- Last link of a welding robot: swings in a fork and carries the turning tool flange; a 40 mm hose runs through it along the tool's axis.
- Datum: swing axis y crossing tool axis x.
- Fork's inner faces: y = 75 and -75; round the swing axis a relief 68 mm wide takes the right one to -78.5.
- Left: reducer, 85 mm across, seated at y = 38, eight M4 on a 76 mm circle.
- Right: bearing 37 mm outside, y = -65 to -72, and a seal outboard of it to -77.5.
- Gear shaft's sleeve: 30 mm, parallel to x at y = -45.6, z = 0.4, from x = 21.5 to 123.
- Flange: seal 65 mm outside at x = 128 to 136, gear 78.4 mm at 138 to 150, bearings 85 mm outside at 160 to 180. Front cap on x = 186, six M3 on a 95 mm circle.
- Load: 8 kg at x = 350, 80 mm off the axis; swing torque 90 N m at peak.
- Greased gears, spatter outside; 400 a year.

The hose takes the middle, so the hand becomes two cheeks joined by a round nose. Its own weight loads the swing drive, which speaks for aluminium: A356, sand-cast in cores, then bored from four sides.

The cheeks differ because their contents do. The left one is a ring round the 85 mm reducer, with two ribs running forward to the nose. The right one is up to 47 mm thick, since it holds the gear shaft's sleeve. Its inner face stays 24 mm from the tool's axis, 4 mm clear of the hose, and leaves 6.6 mm of wall to the sleeve's 30 mm bore, or 5.6 mm where the nose's 50 mm hole begins.

The nose is 104 mm across at its front, so 9.5 mm of wall stands round the 85 mm bore there, enough for the cap's M3 threads. Behind that the nose tapers, and the wall thins to 6.6 mm at the bearings' rear end, x = 160. Its bores widen toward the front: 65, 80 and 85 mm, all cut from one side on one axis. Small bosses take grease nipples, vents and reamed 4 mm holes for setting the zero.

The model, in CadQuery:

```python
"""Hand."""

import math
import cadquery as cq

X, Y, Z = cq.Vector(1, 0, 0), cq.Vector(0, 1, 0), cq.Vector(0, 0, 1)
VENT, VENT_PITCH = 8, 1  # thread of the gear rooms' vent plugs
SETTING_PIN = 4
DRILL_POINT, REAMING, REAMER_LEAD = 140, 0.25, 0.6
CHEEK = 72
PIVOT_SHOULDER = 65
A5_SEAL = (25, 37, 5)
SEAL_BOSS = 77.5
A5_REDUCER = 85
A5_REDUCER_CIRCLE = 76
A5_REDUCER_SEAT = 38
A5_PIN_X, A6_PIN_X = 36, 122.5
A6_MODULE = 0.8
A6_PINION = 18
A6_WHEEL = 96
A6_OFFSET = A6_MODULE * (A6_PINION + A6_WHEEL) / 2
A6_SLEEVE, A6_SLEEVE_START, A6_SLEEVE_LENGTH, ECCENTRIC, SLEEVE_FLAT, SLEEVE_SCREWS_X = 30, 18, 105, 0.4, 13, 70
SLEEVE_COLLAR = (33, 3)
A6_GEAR_AT = 138
THIN_SHIM = 0.5
NOSE, NOSE_END, CAP_CIRCLE = 52, 186, 95
FLANGE_BEARING, FLANGE_BEARING_AT = (65, 85, 10), 160
FLANGE_START = 125
FLANGE_SEAL, FLANGE_SEAL_AT = (55, 65, 8), 128  # the rear one


def across(up):
    return Y if abs(up.x) > 0.99 else X


def ring(centre, up, circle, count, start):
    """Points of a bolt circle at even steps."""
    plane = cq.Plane(centre, across(up), up)
    angles = [math.radians(start + 360 * k / count) for k in range(count)]
    return [plane.toWorldCoords((circle / 2 * math.cos(a), circle / 2 * math.sin(a), 0)) for a in angles]


def turned(points, point, up):
    """Revolves corners (radius, height) about an axis."""
    side = across(up)
    plane = cq.Plane(point, side, side.cross(up))
    return cq.Workplane(plane).polyline(points).close().revolve(360, (0, 0, 0), (0, 1, 0))


def rod(point, up, d, length, end):
    """A round boss or bore; it tapers to the diameter end."""
    return turned([(0, 0), (d / 2, 0), (end / 2, length), (0, length)], point, up)


def block(point, up, wide, deep, high, radius, taper):
    return (
        cq.Workplane(cq.Plane(point, across(up), up))
        .sketch().rect(wide, deep).vertices().fillet(radius).finalize()
        .extrude(high, taper=taper)
    )


def seat(point, up, d, high, lead=0):
    """A round face or bore, from its floor upward; lead chamfers the mouth of a fit."""
    r = d / 2
    mouth = [(r, high - lead), (r + lead, high)] if lead else [(r, high)]
    return turned([(0, 0), (r, 0), *mouth, (0, high)], point, up)


def drilled(point, up, d, depth):
    return turned([(0, 0), (d / 2, 0), (d / 2, -depth), (0, -depth)], point, up)


def tapped(point, up, d, depth, pitch):
    """A blind thread, with the drill's full diameter and point below it."""
    r, core, end = d / 2, (d - pitch) / 2, depth + 2.5 * pitch
    tip = end + core / math.tan(math.radians(DRILL_POINT / 2))
    return turned([(0, 0), (r, 0), (r, -depth), (core, -depth), (core, -end), (0, -tip)], point, up)


def reamed(point, up, d, depth):
    r, end = d / 2, depth + REAMER_LEAD
    core = r - REAMING / 2
    return turned([(0, 0), (r, 0), (r, -depth), (core, -depth), (core, -end), (0, -end)], point, up)


def section(x, y0, y1, z0, z1, n, mid, slope):
    """The outline across X at x: y0 to y1 wide at height mid, z0 to z1 high. n: (above, below), 2 an ellipse, 3 full, 6 nearly square. Both halves lean in from mid by slope, the draft."""
    y, half, edges = (y0 + y1) / 2, (y1 - y0) / 2, []
    for high, power in zip((z1 - mid, z0 - mid), n):
        lean = min(slope * abs(high), 0.6 * half)
        turns = [k * math.pi / 400 for k in range(401)]
        rise = [abs(math.sin(t)) ** (2 / power) if 0 < k < 400 else 0 for k, t in enumerate(turns)]
        fine = [
            cq.Vector(x, y + (half - lean * r) * math.copysign(abs(math.cos(t)) ** (2 / power), math.cos(t)), mid + high * r)
            for t, r in zip(turns, rise)
        ]
        run = [0]
        for a, b in zip(fine, fine[1:]):
            run.append(run[-1] + (b - a).Length)
        points = [fine[0]]
        for k in range(1, 12):
            s = run[-1] * k / 12
            i = max(j for j, length in enumerate(run) if length <= s)
            points.append(fine[i] + (fine[i + 1] - fine[i]) * ((s - run[i]) / (run[i + 1] - run[i])))
        points.append(fine[-1])
        ways = [cq.Vector(0, -lean, way * high).normalized() * (run[-1] / 12) for way in (1, -1)]
        edges.append(cq.Edge.makeSpline(points, tangents=ways, parameters=[float(k) for k in range(13)], scale=False))
    return cq.Wire.assembleEdges(edges)


def rounded(s, depth, how):
    """Rows that close the end s over depth: a "dome", or a barrel about "z" (which narrows at its tip, for draft)."""
    x, y0, y1, z0, z1, n, mid = s
    y, out = (y0 + y1) / 2, []
    for f in (0.12, 0.2, 0.3, 0.4, 0.5, 0.6, 0.7, 0.8, 0.87, 0.93, 0.97, 0.99, 1):
        fz = f if how == "dome" else 1 - (1 - f) ** 4 * 1.3
        out.append((x + depth * (1 - math.sqrt(1 - f * f)), y + (y0 - y) * f, y + (y1 - y) * f, mid + (z0 - mid) * fz, mid + (z1 - mid) * fz, n, mid))
    return out


def even(rows):
    """Rows at even steps, on curves that pass through the given ones and never overshoot them: a loft through uneven sections bulges."""
    flat = [(*r[:5], *r[5], r[6]) for r in rows]
    steps = [math.hypot(b[0] - a[0], max(abs(v - u) for u, v in zip(a[1:5], b[1:5]))) for a, b in zip(flat, flat[1:])]
    rates = [[(v - u) / h for u, v in zip(a, b)] for a, b, h in zip(flat, flat[1:], steps)]
    slopes = [rates[0], *([2 * p * q / (p + q) if p * q > 0 else 0 for p, q in zip(a, b)] for a, b in zip(rates, rates[1:])), rates[-1]]
    out, count = [], min(max(round(sum(steps) / 15), 20), 40)
    for i in range(count):
        s, k = i * sum(steps) / (count - 1), 0
        while k < len(steps) - 1 and s > steps[k]:
            s, k = s - steps[k], k + 1
        t, h = s / steps[k], steps[k]
        r = [
            (1 + 2 * t) * (1 - t) ** 2 * a + t * (1 - t) ** 2 * h * p + t * t * (3 - 2 * t) * b + t * t * (t - 1) * h * q
            for a, b, p, q in zip(flat[k], flat[k + 1], slopes[k], slopes[k + 1])
        ]
        out.append((*r[:5], (r[5], r[6]), r[7]))
    return out


def body(rows, start=None, end=None, draft=1.5):
    """A smooth solid along X through rows (x, y0, y1, z0, z1, n, mid), laid on the XZ plane.
    start, end: (depth, "dome" or "z") closes that end inside the first or last x, and the next row lies further in than depth; None cuts it square."""
    if start:
        rows = rounded(rows[0], *start) + rows[1:]
    if end:
        rows = rows[:-1] + rounded(rows[-1], -end[0], end[1])[::-1]
    rows = even(rows)
    near = [(rows[max(k - 1, 0)], rows[min(k + 1, len(rows) - 1)]) for k in range(len(rows))]
    steep = [min(math.hypot(1, max(abs(b[1] - a[1]), abs(b[2] - a[2])) / (b[0] - a[0])), 4) for a, b in near]
    loft = cq.Solid.makeLoft([section(*r, math.tan(math.radians(draft)) * s) for r, s in zip(rows, steep)])
    return cq.Workplane(obj=loft.moved(cq.Location(cq.Plane.XZ())))


RIGHT_CHEEK = [(-38, -38, 38, 24, 71, (2.8, 6), 40), (40, -34, 34, 24, 69, (2.8, 6), 40), (110, -28, 28, 24, 66, (2.8, 6), 38), (174, -24, 24, 22, 62, (2.8, 6), 36)]
LEFT_CHEEK = [(5, -43, 43, -70, -34, (5, 5), -46), (50, -35, 35, -68, -32, (5, 5), -44), (95, -29, 29, -52, -28, (4, 4), -38), (156, -29, 29, -44, -20, (3, 3), -29)]
PINION_AXIS = Y * -A6_OFFSET
SLEEVE_AXIS = PINION_AXIS + Z * ECCENTRIC
SLEEVE_SCREWS = [SLEEVE_AXIS + cq.Vector(SLEEVE_SCREWS_X, y, -SLEEVE_FLAT) for y in (-5, 5)]  # their tips
SLEEVE_SEAT, SLEEVE_FLOOR = A6_SLEEVE_START + SLEEVE_COLLAR[1] + THIN_SHIM, A6_SLEEVE_START + A6_SLEEVE_LENGTH + 2
NOSE_LUG = 49
HAND_NIPPLES = [PINION_AXIS + cq.Vector(-10, 0, -38), cq.Vector(146, 0, -NOSE_LUG)]  # of the bevel pair and the spur pair
CHEEK_VENT, NOSE_VENT = PINION_AXIS + cq.Vector(8, 0, -37.5), cq.Vector(154, 50, 0)


def hand_casting():
    profile = (
        cq.Sketch()
        .polygon([(120, 0), (NOSE_END + 2, 0), (NOSE_END + 2, NOSE), (180, NOSE), (146, 47), (120, 45), (120, 0)])
        .vertices(cq.selectors.NearestToPointSelector((120, 45, 0))).fillet(4).reset()
        .vertices(cq.selectors.NearestToPointSelector((146, 47, 0))).fillet(60).reset()
        .vertices(cq.selectors.NearestToPointSelector((180, NOSE, 0))).fillet(20).reset()
    )
    nose = cq.Workplane("XY").placeSketch(profile).revolve(360, (0, 0, 0), (1, 0, 0))
    reducer_boss = (
        cq.Workplane("XZ", origin=(0, 29, 0))
        .circle(46).extrude(-(CHEEK + 2 - 29))
        .faces("<Y").edges().fillet(3)
    )
    # between the left cheek's ribs
    pocket = (
        cq.Workplane("XZ", origin=(0, 40, 0))
        .sketch().polygon([(49, -26), (106, -20), (106, 20), (49, 26), (49, -26)]).vertices().fillet(6).finalize()
        .extrude(20)
        .faces(">Y").edges().fillet(4)
    )
    nose_room = [(0, 100), (25, 100), (25, 138), (37, 140), (38, NOSE_END + 2), (0, NOSE_END + 2)]
    return (
        nose
        .union(body(RIGHT_CHEEK, start=(38, "z"), end=(10, "dome")))
        .union(body(LEFT_CHEEK))
        .union(reducer_boss)
        .union(block(cq.Vector(125, 0, NOSE_LUG), -Z, 16, 18, 16, 3, taper=-3))
        .union(block(cq.Vector(136, 0, -NOSE_LUG), Z, 38, 16, 14, 3, taper=-3))
        .union(rod(HAND_NIPPLES[0], Z, 12, 6, end=14))
        .union(rod(cq.Vector(A5_PIN_X, -CHEEK - 1, 0), Y, 11, 8, end=14))
        .union(rod(Y * -(SEAL_BOSS + 2), Y, 47, 19.5, end=54))
        .union(rod(NOSE_VENT + Y * 2, -Y, 15, 8, end=20))
        .cut(pocket)
        .cut(turned(nose_room, cq.Vector(0, 0, 0), X))
        .cut(rod(Y * (A5_REDUCER_SEAT + 2), Y, A5_REDUCER - 6, 38, end=A5_REDUCER - 4))
    )


def machine(piece, cuts):
    """Takes faces, seats or holes out of the piece."""
    return piece.cut(cq.Workplane("XY").newObject([cut.val() for cut in cuts]))


HAND_SEATS = [
    seat(X * NOSE_END, X, 2 * NOSE + 6, 2),
    seat(X * FLANGE_BEARING_AT, X, FLANGE_BEARING[1], NOSE_END - FLANGE_BEARING_AT, lead=0.5),
    seat(X * (A6_GEAR_AT - 1), X, 80, FLANGE_BEARING_AT - A6_GEAR_AT + 1),
    seat(X * FLANGE_SEAL_AT, X, FLANGE_SEAL[1], FLANGE_SEAL[2] + 1, lead=0.5),
    seat(X * (FLANGE_START - 1), X, FLANGE_SEAL[0], FLANGE_SEAL_AT - FLANGE_START + 1),  # room for the flange's lead cone
    seat(Y * CHEEK, Y, 98, 2),
    seat(Y * A5_REDUCER_SEAT, Y, A5_REDUCER, CHEEK - A5_REDUCER_SEAT, lead=0.5),
    seat(NOSE_VENT, Y, 18, 2),
    seat(Y * -SEAL_BOSS, -Y, 54, 2),
    seat(Y * -PIVOT_SHOULDER, -Y, A5_SEAL[1] - 0.01, SEAL_BOSS - PIVOT_SHOULDER, lead=0.5),  # for the bearing and its seal
    seat(Y * (11 - PIVOT_SHOULDER), -Y, 33, 11),
]
HAND_HOLES = [
    *[tapped(p, X, 3, 9, 0.5) for p in ring(X * NOSE_END, X, CAP_CIRCLE, 6, 30)],
    drilled(PINION_AXIS - X * 38, -X, 34.5, 38 + SLEEVE_SEAT),
    reamed(PINION_AXIS - X * 38, -X, 35, 17),
    drilled(SLEEVE_AXIS + X * SLEEVE_SEAT, -X, A6_SLEEVE - REAMING, SLEEVE_FLOOR - SLEEVE_SEAT),
    reamed(SLEEVE_AXIS + X * SLEEVE_SEAT, -X, A6_SLEEVE, 75),
    drilled(PINION_AXIS + X * SLEEVE_FLOOR, -X, 20, 27.5),
    reamed(cq.Vector(A5_PIN_X, -CHEEK - 1, 0), -Y, SETTING_PIN, 8),
    drilled(NOSE_VENT, Y, VENT, 10.5),
    *[drilled(p, Y, 4, 9) for p in ring(Y * A5_REDUCER_SEAT, Y, A5_REDUCER_CIRCLE, 8, 22.5)],
    *[drilled(p - Z * 21, -Z, 4, 21) for p in SLEEVE_SCREWS],
    *[drilled(point, -Z, 6, wall) for point, wall in zip(HAND_NIPPLES, (22, 10))],
    # the thread for a taper plug, over a hole that the plug cannot pass
    tapped(CHEEK_VENT - Z, -Z, VENT, 11, VENT_PITCH),
    drilled(CHEEK_VENT - Z, -Z, 4, 23),
    reamed(cq.Vector(A6_PIN_X, 0, NOSE_LUG), Z, SETTING_PIN, 10),  # the pin comes through a gauge on the tool flange's dowel hole
]

casting = hand_casting()
result = machine(machine(casting, HAND_SEATS), HAND_HOLES)
```
